Inside a robot arm's base, shoulder and elbow, one housing must hold the output bearing, its seal and the gear on one axis. From the bearing's front face, going back: the bearing is Ø55 and 10 mm wide, then a loose spacer follows, then the gear's Ø70 toothed ring from 21.5 to 27.5 mm, a Ø70 bearing plate to 31.5 mm, and there the motor's flange, Ø74, with twelve M3 threads on Ø62. A Ø47 x 4 seal sits in front of the bearing, and a turning flange passes 6 mm in front of it. A 70 x 1 O-ring seals the motor end. Screwdrivers for Ø5.5 heads on Ø80 must pass outside. The bearing sees up to 77 N m of tilting when a brake closes in motion. Gear and bearing must run true to each other within 0.02 mm. 300 a year.

Running true within 0.02 mm decides the shape: the seats for seal, bearing and gear get larger towards the back, so all are bored in one chucking. The housing is turned from an aluminium 6061-T6 billet.

The Ø55 bearing seat is 9.6 mm deep for a 10 mm bearing, so the ring stands 0.4 mm proud. The rear edge likewise stops 0.4 mm short of the motor's flange. The screws therefore clamp the bearing first, and no hand-fitting is needed.

Behind the shoulder, a Ø70 bore with a 2 mm wall centres the toothed ring and the plate, and opens at its end to take the O-ring. The outside is Ø74, which lets the screwdrivers pass.

Twelve M3 screws go through the shoulder, heads sunk 3.2 mm, with 1.8 mm of metal between hole and bearing seat. Tilting adds at most 4 x 77 / (12 x 0.062) = 414 N to a screw tightened to about 2,300 N. One reamed hole holds the dowel that lines up the spacer and the toothed ring. A second dowel, held in the motor's flange, lines up the plate and the same ring from behind.

The part in build123d (millimetres):

```python
"""Large gear housing. z runs toward the motor; the bearing's front face is at z = 5.5."""

import math
from types import SimpleNamespace
from build123d import *

GEAR_BACK, MOTOR_FRONT, FLANGE_BACK = 33, 37, 44
STACK_ANGLE = 15
SEAL_W = 4
CLAMP_GAP = 0.4  # left open at each face that mustn't seat before the crossed roller bearing is clamped
HEAD_BORE = 6
DOWEL_HOLE = 2.97
SHRINK_FIT = 0.06
CLEARANCE = {2: 2.2, 2.5: 2.7, 3: 3.4, 4: 4.5, 5: 5.5}


def polar(r, angle, z=0):
    return r * math.cos(math.radians(angle)), r * math.sin(math.radians(angle)), z


def cartridge(**sizes):
    """The sizes of one cartridge, with the levels that follow from its gear and bearing."""
    g = SimpleNamespace(**sizes)
    g.cup_z, g.spline_z = GEAR_BACK - g.cup_l, GEAR_BACK - g.spline_t
    g.bearing_back = g.cup_z - g.hub_t
    g.bearing_z = g.bearing_back - g.bearing[2]
    g.seal_z = g.bearing_z - SEAL_W - 0.2
    g.nose_z = g.seal_z - 1
    g.head_z = FLANGE_BACK - 0.5 - g.stack_screw
    g.nut_z, g.nut_back = g.cup_z + g.boss_t, g.cup_z + g.boss_t + g.nut_t
    g.pin_z = g.nut_back - 0.5 - g.pin_l
    g.body_d, g.winding_d, g.stator_seat = g.gear_d + 4, g.stator_d - 2, g.stator_d - SHRINK_FIT
    return g


LARGE = cartridge(ratio=120, gear_d=70, spline_t=6, cup_l=14, cup_d=50, cam_d=36, boss_d=32, boss_t=3, room_d=54, stack_pcd=62, stack_n=12, stack_screw=40,
                  bearing=(30, 55, 10), seal=(37, 47), hub_d=37, hub_t=3.5, hub_pcd=22, hub_n=8, hub_m=4, hub_hole=4.3, pin_d=3, pin_l=18, pin_pcd=25,
                  hub_head_z=1, recess_d=31, way_d=10, nut_d=32, nut_t=4, stator_d=50, rotor_d=30, can_d=55, flange_d=74,
                  shell_pcd=67, shell_m=4, sleeve_d=7, link_pcd=80, link_n=12, pilot_d=40)


def circle(pcd, count, start=0):
    """The (x, y) of a bolt circle."""
    return [polar(pcd / 2, start + k * 360 / count)[:2] for k in range(count)]


def stack_circle(g):
    return circle(g.stack_pcd, g.stack_n, STACK_ANGLE)


def stack_dowel(g):
    """One line of holes, in which two dowels clock the five rings of the stack."""
    return circle(g.stack_pcd, 1)


def chamfered(corners):
    """The outline through (r, z) corners; a third number chamfers that corner."""
    points = []
    for before, corner, after in zip(corners[-1:] + corners, corners, corners[1:] + corners[:1]):
        if len(corner) == 2:
            points.append(corner)
            continue
        for other in (before, after):
            share = corner[2] / math.dist(corner[:2], other[:2])
            points.append(tuple(corner[i] + (other[i] - corner[i]) * share for i in (0, 1)))
    return points


def section(corners):
    """Half the section of a round piece, to be revolved about Z."""
    with BuildSketch(Plane.XZ) as sketch:
        Polygon(*chamfered(corners), align=None)
    return sketch.sketch


def gear_housing_section(g):
    """Seal, crossed roller bearing and circular spline all sit in bores that open to the back."""
    lip, mouth, step = g.seal[0] / 2 + 1.5, MOTOR_FRONT - CLAMP_GAP, g.bearing_back - CLAMP_GAP
    gear, o_ring = g.gear_d / 2, MOTOR_FRONT - 1.5
    return [(lip, g.nose_z), (g.body_d / 2, g.nose_z, 0.5), (g.body_d / 2, mouth, 0.2),
            (gear + 0.8, mouth, 0.2), (gear + 0.8, o_ring), (gear, o_ring, 0.3), (gear, step), (g.bearing[1] / 2, step, 0.5),
            (g.bearing[1] / 2, g.bearing_z), (g.seal[1] / 2, g.bearing_z, 0.5), (g.seal[1] / 2, g.seal_z), (lip, g.seal_z)]


g = LARGE

with BuildPart() as housing:
    revolve(section(gear_housing_section(g)), Axis.Z)
    with Locations(Pos(0, 0, g.nose_z) * Rot(180, 0, 0)):
        with Locations(*[(x, -y) for x, y in stack_circle(g)]):
            CounterBoreHole(CLEARANCE[3] / 2, HEAD_BORE / 2, g.head_z - g.nose_z, g.bearing_back - g.nose_z)
        with Locations(*stack_dowel(g)):
            Hole(DOWEL_HOLE / 2, g.bearing_back - g.nose_z)

result = housing.part
```
